A motor's terminal box is hosed down, and its lid must stay tight to IP55. Design the seal between them.

Both parts are 95 mm square outside, with 5.5 mm corners. Four M4 screws pass through on an 84 mm square. The box's flat rim runs inward to a 78 mm opening. The lid's runs inward to 84 mm, and stays solid for 7.7 mm round each screw. Both faces are painted castings, not machined. When the lid is screwed down, the gap is about 1.6 mm.

Fitters open the lid now and then and put the same seal back. It sees warm, damp air and water. 50,000 a year.

Unmachined castings need a soft, fairly thick seal, and warmth and water call for a rubber that ages slowly. I take 2 mm EPDM sheet. In a 1.6 mm gap it is squeezed by 20%, enough to follow the faces without pushing out sideways.

It is a flat frame, cut on a steel-rule die. The outside follows the two castings. The opening is 82 mm square, so the band is 6.5 mm wide: along the sides it covers the whole of the lid's edge and rests fully on the box's rim.

The screws pass through 4.5 mm holes, which also keep the gasket in place while the lid goes on. Each hole shares its centre with the outer corner, which leaves an even 3.2 mm of rubber round it. The opening's corners are rounded to 12 mm. That leaves about 4 mm between hole and opening, so water that creeps in along a screw still meets a seal.

The model, in CadQuery:

```python
"""Lid gasket."""

import cadquery as cq

RIM_W = 95
RIM_R = 5.5
LID_PITCH = 84
GASKET_T = 2
LID_OPENING = (82, 82, 12)
M4_HOLE = 4.5

opening_w, opening_h, opening_r = LID_OPENING
opening = (
    cq.Workplane("XY")
    .rect(opening_w, opening_h)
    .extrude(GASKET_T)
    .edges("|Z")
    .fillet(opening_r)
)

gasket = (
    cq.Workplane("XY")
    .rect(RIM_W, RIM_W)
    .extrude(GASKET_T)
    .edges("|Z")
    .fillet(RIM_R)
    .cut(opening)
    .faces(">Z")
    .workplane(origin=(0, 0, 0))
    .rarray(LID_PITCH, LID_PITCH, 2, 2)
    .hole(M4_HOLE)
)

result = gasket
```
